The face of a servo drive, 12,000 a year. Axes: x right of the middle, y back from the foremost point, z up from the lower edge; places are x/z.

At y 21 it meets a shell, x −23.5 to 30, and a heat sink that fills the rest of the 60 × 204 outline. The shell's lip enters it to y 13, with 8 mm hooks at x ±13, y 15 to 18, top and bottom. A display board at y 10 is screwed on at ±23/154 and ±23/195.5. Its digits need a view 37 × 11 at 0/182.5, its lamps 2.2 mm at ±17/160.5. Keys 8 high fill x ±22.3 round z 168, on a mat seated at y 3.5. A 49 × 40.5 × 0.5 film covers z 154 to 194.5.

Sockets: 13 × 13.9 at 14/118 and 14/132; 9.6 × 52.5 at 15/80; 9.6 × 33.4 at 15/31.5.

Eleven live terminals, 11 apart round −12/78, are wired from the left behind a door hinged at x −4.9, y 4.6, z 10 to 143. The door's catch, 3.8 wide at z 83.5, hooks in behind y 11 on the left wall. No 12 mm finger may enter.

Snaps, hinge pins and many openings in one thin box call for injection moulding. PC-ABS V0 is tough and resists flame beside live terminals.

Side walls are 2 mm and the face 2.2 mm, crowned by 2 mm across its width. Inside corners have a 1 mm radius. Two slides pierce the windows for the shell's hooks, top and bottom.

The terminal bay is open to the front. Its left wall is a comb, with one slot for each wire, 6 mm wide and 6.8 mm at the mouth, so wires drop in from the front but a finger stays out. The wall starts at y 8, which leaves a grip behind the door's edge. The door turns on two 3 mm pins moulded at the ends of the bay.

The sockets lie in a well up to 4 mm deep. The film has a recess 0.5 mm deep and ends flush. Four tapered pillars take the display board's screws.

CAD program (CadQuery, mm):

```python
"""Front cover."""

import math
import cadquery as cq

DRAFT = math.tan(math.radians(1))
FRONT_W, FRONT_H, FRONT_D, FRONT_WALL, FACE_T, CROWN_R = 60, 204, 21, 2, 2.2, 226
INSIDE_R = 1  # where the mouldings' walls meet
OVERLAY_W, OVERLAY_Z0, OVERLAY_Z1, FILM_T = 49, 154, 194.5, 0.5
WINDOW_W, WINDOW_H, WINDOW_Z = 39, 13, 182.5
KEYS_Z = 168
KEYS_H = 8
KEYS_INNER = 10
KEYS_OUTER = 22.3
KEYS_WEB = 1.8
KEYPAD_Y = 3.5
KEYPAD_W = 49
KEYPAD_H = 10.6
LAMP_X, LAMP_Z, LAMP_D = 17, 160.5, 2.2
BAY_Z0, BAY_Z1 = 10, 143  # terminal bay and socket well
WELL_X0, WELL_X1, WELL_DEPTH = 3.5, 24.5, 4
DIN_X = 14
DIN_Z = (132, 118)
DIN_W = 14
MDR_X = 15
MDR_W = 9.6
MDR = {50: 80, 20: 31.5}  # ways: height of the middle
DOOR_T = 1.8
DOOR_GAP = 0.4
TERMINAL_NAMES = "L1C L2C R S T P P1 PC U V W".split()  # from the top: control supply, mains, braking resistor, motor
TERMINALS = len(TERMINAL_NAMES)
TERMINAL_PITCH = 11
TERMINAL_Z = 78
HINGE_X = -4.9
HINGE_Y = 4.6
HINGE_D = 3
HINGE_L = 7
COMB_Y, WIRE_SLOT_W, WIRE_SLOT_LEAD, WIRE_NOTCH_Y = 8, 6, 0.4, 15  # the left wall leaves a grip behind the door, and passes one lug to each terminal but no finger
CATCH_Z = TERMINAL_Z + TERMINAL_PITCH / 2
CATCH_Y = 11
CATCH_W = 3.8
CATCH_BEAD = 1.5
HOOK_X = (-13, 13)
HOOK_W = 8
HOOK_Y0 = 15
HOOK_Y1 = 18
DISPLAY_Y = 10
DISPLAY_SCREWS = [(x, z) for x in (-23, 23) for z in (154, 195.5)]
TERMINAL_ZS = [TERMINAL_Z - (k - (TERMINALS - 1) / 2) * TERMINAL_PITCH for k in range(TERMINALS)]


def panel(u0, u1, v0, v1, radius=0, inset=0):
    """A rectangle, by its edges, its corners rounded."""
    sketch = (
        cq.Sketch()
        .push([((u0 + u1) / 2, (v0 + v1) / 2)])
        .rect(u1 - u0 - 2 * inset, v1 - v0 - 2 * inset)
        .reset()
    )
    if radius:
        sketch = sketch.vertices().fillet(radius).reset()
    return sketch


def level(z):
    return cq.Workplane("XY", origin=(0, 0, z))


def front(y):
    """The workplane at y, with x and z as its coordinates; it faces toward -y."""
    return cq.Workplane("XZ", origin=(0, y, 0))


def drafted(*sections):
    """A block with drafted walls, by its sections: pairs of y and sketch."""
    sketches = [sketch.moved(cq.Location((0, 0, -y))) for y, sketch in sections]
    return front(0).placeSketch(*sketches).loft(ruled=True)


def taper(y, at, d0, d1, length):
    """A drafted boss or pin from y, toward the back or, if the length is negative, toward the front."""
    x, z = at
    return cq.Solid.makeCone(
        d0 / 2, d1 / 2, abs(length), cq.Vector(x, y, z), cq.Vector(0, math.copysign(1, length), 0)
    )


def crown_y(x, depth=0.0):
    """y of the front's face at x, or of a face that depth behind it."""
    return CROWN_R - math.sqrt((CROWN_R - depth) ** 2 - x * x)


def crown(depth, to=FRONT_D + 2):
    """All that lies from depth behind the crowned face back to the plane y = to."""
    x = FRONT_W / 2 + 2
    return (
        level(-1)
        .moveTo(-x, crown_y(x, depth))
        .threePointArc((0, depth), (x, crown_y(x, depth)))
        .lineTo(x, to)
        .lineTo(-x, to)
        .close()
        .extrude(FRONT_H + 2)
    )


def mdr_length(ways):
    """Over the flange; the screw holes lie 3 mm in from its ends."""
    return ways / 2 * 1.27 + 20.7


def cove(u, v):
    """What fills the corner between two walls that meet at u, v and open toward larger values."""
    return (
        panel(u - 0.5, u + INSIDE_R, v - 0.5, v + INSIDE_R)
        .push([(u + INSIDE_R, v + INSIDE_R)])
        .circle(INSIDE_R, mode="s")
        .reset()
    )


def bay_section(grow):
    return panel(-FRONT_W, grow, BAY_Z0 - grow, BAY_Z1 + grow, INSIDE_R + grow)


half, lean = FRONT_W / 2, (FRONT_D + 1) * DRAFT
inner = half - FRONT_WALL


def skin(inset):
    return panel(-half, half, 0, FRONT_H, max(1.6 - inset / 2, INSIDE_R + 0.2), inset)


# the room inside
room = drafted((-1, skin(FRONT_WALL + lean)), (FRONT_D, skin(FRONT_WALL))).intersect(crown(FACE_T))
# walls of the terminal bay and of the socket well, and the keypad's seat
room = room.cut(drafted((-1, bay_section(FRONT_WALL + 0.2)), (FRONT_D - 1, bay_section(FRONT_WALL - 0.2))))
at_the_left_wall = room.edges(
    cq.selectors.BoxSelector(
        (-half, COMB_Y, BAY_Z0 - FRONT_WALL - 1), (1 - inner, WIRE_NOTCH_Y, BAY_Z1 + FRONT_WALL + 1)
    )
)
room = room.faces("<Y").edges().add(at_the_left_wall).fillet(INSIDE_R)
room = room.cut(
    drafted(
        *(
            (y, panel(-2 * FRONT_WALL, WELL_X1, BAY_Z0, BAY_Z1, 1, -wall))
            for y, wall in ((-1, 1.9), (WELL_DEPTH + FRONT_WALL, 1.6))
        )
    )
)
room = room.cut(
    level(BAY_Z0 + INSIDE_R)
    .placeSketch(cove(FRONT_WALL, WELL_DEPTH + FRONT_WALL))
    .extrude(BAY_Z1 - BAY_Z0 - 2 * INSIDE_R)
)
room = room.cut(front(-1).center(0, KEYS_Z).rect(KEYPAD_W, KEYPAD_H).extrude(-KEYPAD_Y - 1))
for at in DISPLAY_SCREWS:
    room = room.cut(taper(0, at, 5, 4.6, DISPLAY_Y))

# the terminal bay
bay = drafted((-1, bay_section(0.1)), (HINGE_Y, bay_section(0)))
bay = bay.union(
    drafted(
        *(
            (y, panel(-inner + (FRONT_D - y) * DRAFT, grow, BAY_Z0 - grow, BAY_Z1 + grow, INSIDE_R + grow))
            for y, grow in ((HINGE_Y, 0), (FRONT_D, 0.2))
        )
    )
)
bay = bay.union(
    drafted(
        *(
            (y, panel(-FRONT_W, -inner + 2 * INSIDE_R, BAY_Z0 + lead, BAY_Z1 - lead))
            for y, lead in ((HINGE_Y, 0), (COMB_Y, 0.2))
        )
    )
)
for z in TERMINAL_ZS:
    bay = bay.union(
        drafted(
            *(
                (y, panel(-FRONT_W, -inner + 1, z - WIRE_SLOT_W / 2 - lead, z + WIRE_SLOT_W / 2 + lead))
                for y, lead in ((COMB_Y, WIRE_SLOT_LEAD), (WIRE_NOTCH_Y, 0))
            )
        )
    )

# the cover
cover = drafted((-1, skin(lean)), (FRONT_D, skin(0))).intersect(crown(0))
cover = cover.faces("<Y").edges().fillet(0.7)
cover = cover.cut(room).cut(bay)

# socket well
well = drafted(
    *(
        (y, panel(WELL_X0, WELL_X1, BAY_Z0, BAY_Z1, 1.5 - inset, inset))
        for y, inset in ((-1, -0.1), (WELL_DEPTH, 0.4))
    )
)
cover = cover.cut(well.faces(">Y").edges().fillet(INSIDE_R / 2))

# recess for the overlay
overlay = (
    front(-2)
    .placeSketch(panel(-OVERLAY_W / 2, OVERLAY_W / 2, OVERLAY_Z0, OVERLAY_Z1, 1.6, -0.15))
    .extrude(-FRONT_D)
)
cover = cover.cut(overlay.cut(crown(FILM_T)))

# window, lamps and sockets
through = -WELL_DEPTH - FRONT_WALL - 2
window = panel(-WINDOW_W / 2, WINDOW_W / 2, WINDOW_Z - WINDOW_H / 2, WINDOW_Z + WINDOW_H / 2, 0.8, 1)
cover = cover.cut(front(-1).placeSketch(window).extrude(through))
cover = cover.cut(front(-1).pushPoints([(-LAMP_X, LAMP_Z), (LAMP_X, LAMP_Z)]).circle(LAMP_D / 2).extrude(through))
cover = cover.cut(front(-1).center(DIN_X, sum(DIN_Z) / 2).rect(DIN_W - 0.2, 2 * DIN_W + 0.8).extrude(through))
for ways, z in MDR.items():
    cover = cover.cut(front(-1).center(MDR_X, z).rect(MDR_W + 1.2, mdr_length(ways) + 1.2).extrude(through))

# Up and down in the middle; mode and enter beside them, hollowed to match.
grow = 0.25
outer_keys = (
    front(-1)
    .center(0, KEYS_Z)
    .slot2D(2 * (KEYS_OUTER + grow), KEYS_H + 2 * grow)
    .extrude(through)
    .cut(
        front(-1)
        .center(0, KEYS_Z)
        .slot2D(2 * (KEYS_INNER + KEYS_WEB - grow), KEYS_H + 3 * KEYS_WEB)
        .extrude(through)
    )
    .edges("|Y")
    .filter(lambda e: abs(e.Center().x) < KEYS_INNER + KEYS_WEB)
    .fillet(0.4)
)
inner_keys = front(-1).center(0, KEYS_Z).slot2D(2 * (KEYS_INNER + grow), KEYS_H + 2 * grow).extrude(through)
cover = cover.cut(outer_keys).cut(inner_keys)

for at in DISPLAY_SCREWS:
    cover = cover.cut(taper(DISPLAY_Y, at, 1.8, 1.7, -6.8))

# hinge pins, the door's rests and the bead of its catch
for z in (BAY_Z0 - 0.5, BAY_Z1 - HINGE_L):
    cover = cover.union(level(z).center(HINGE_X, HINGE_Y).circle(HINGE_D / 2).extrude(HINGE_L + 0.5))
for z in (CATCH_Z - 3 * TERMINAL_PITCH, CATCH_Z + 3 * TERMINAL_PITCH):
    cover = cover.union(
        drafted(
            *(
                (y, panel(0.3 - half, 0.1 - inner, z - CATCH_W / 2, z + CATCH_W / 2, 0, lead))
                for y, lead in ((crown_y(half - DOOR_GAP, DOOR_T), 0.1), (COMB_Y, 0))
            )
        )
    )
bead = [(-0.5, COMB_Y), (0.2, COMB_Y), (CATCH_BEAD, CATCH_Y - 0.4), (CATCH_BEAD, CATCH_Y), (-0.5, CATCH_Y + 1.6)]
cover = cover.union(
    level(CATCH_Z).polyline([(x - inner, y) for x, y in bead]).close().extrude(CATCH_W / 2, both=True)
)

for x in HOOK_X:  # windows for the shell's hooks
    for z in (-1, FRONT_H - FRONT_WALL - 0.5):
        hook_window = panel(x - HOOK_W / 2 - 0.3, x + HOOK_W / 2 + 0.3, HOOK_Y0 - 0.3, HOOK_Y1 + 0.05)
        cover = cover.cut(level(z).placeSketch(hook_window).extrude(FRONT_WALL + 1.5))

result = cover
```
